- A servo has two gear shafts of hardened steel, 1.985 mm across. Each end needs a bearing in the plastic case.
- Seats in the case: 2.97 mm across and 1.1 mm deep. Their bottom, formed by the case or in one seat partly by the motor's face, is the datum.
- The shaft's end stops 0.15 mm from the datum and has a 0.15 mm chamfer.
- The shoulder above the shaft must rub on the bearing and never on the plastic; it runs 1.35 to 1.4 mm from the datum until the end play is taken up. At one end of each shaft it is hardened steel and turns with the shaft; at the other it is the end of a bronze gear that runs loose on the shaft, at up to 3300 rpm.
- Worst radial load: 115 N, at stall when freshly greased. The shafts reach 620 rpm at light load.
- Greased once, for life. The smallest reamer is 2 mm.
- 200,000 a year.

The load is high for such a short bearing, but it comes at stall, when the shaft hardly turns. About 0.9 mm of the bore carries: 115 / (2 x 0.9) = 64 MPa. Plastic would creep under that; phosphor bronze doesn't, and it runs well on hardened steel with grease.

A simple sleeve is enough, turned and knurled from bar, and reamed. The bore is 2.0 mm, the smallest reamer, which gives the shaft 0.015 mm of play. The outside is 3.0 mm before knurling, 0.03 mm over the seat, and leaves a 0.5 mm wall; the knurl stands higher and bites into the plastic.

The length is 1.3 mm, so the sleeve stands 0.2 mm proud of its seat. Its end face then takes the shaft's thrust and keeps the turning shoulder off the plastic. Spur gears give hardly any thrust, so with grease the bronze shoulders can run on it too. Both ends are chamfered by 0.1 mm inside and out and are alike, so it can be pressed in either way round.

CAD program (FreeCAD, mm):

```python
"""Short bush."""

import FreeCAD as App
import Part
from FreeCAD import Vector

EDGE = 0.1
SHAFT_BORE = 2
BUSH_D = 3
BUSH_L = 1.3


def turned(outline):
    """A solid of revolution about z, from its half section as (diameter, z) corners."""
    points = [Vector(d / 2, 0, z) for d, z in outline]
    profile = Part.Face(Part.makePolygon(points + points[:1]))
    return profile.revolve(Vector(0, 0, 0), Vector(0, 0, 1), 360)


def bore_outline(d, length):
    """From the top of a through bore to its bottom, both mouths chamfered."""
    return [(d + 2 * EDGE, length), (d, length - EDGE), (d, EDGE), (d + 2 * EDGE, 0)]


def sleeve_outline(d, length):
    return [(d - 2 * EDGE, 0), (d, EDGE), (d, length - EDGE), (d - 2 * EDGE, length)]


def make_short_bush():
    """A bronze bearing at each end of the two gear shafts; its inner face takes their thrust."""
    return turned(sleeve_outline(BUSH_D, BUSH_L) + bore_outline(SHAFT_BORE, BUSH_L))


result = make_short_bush()
Part.show(result)
```
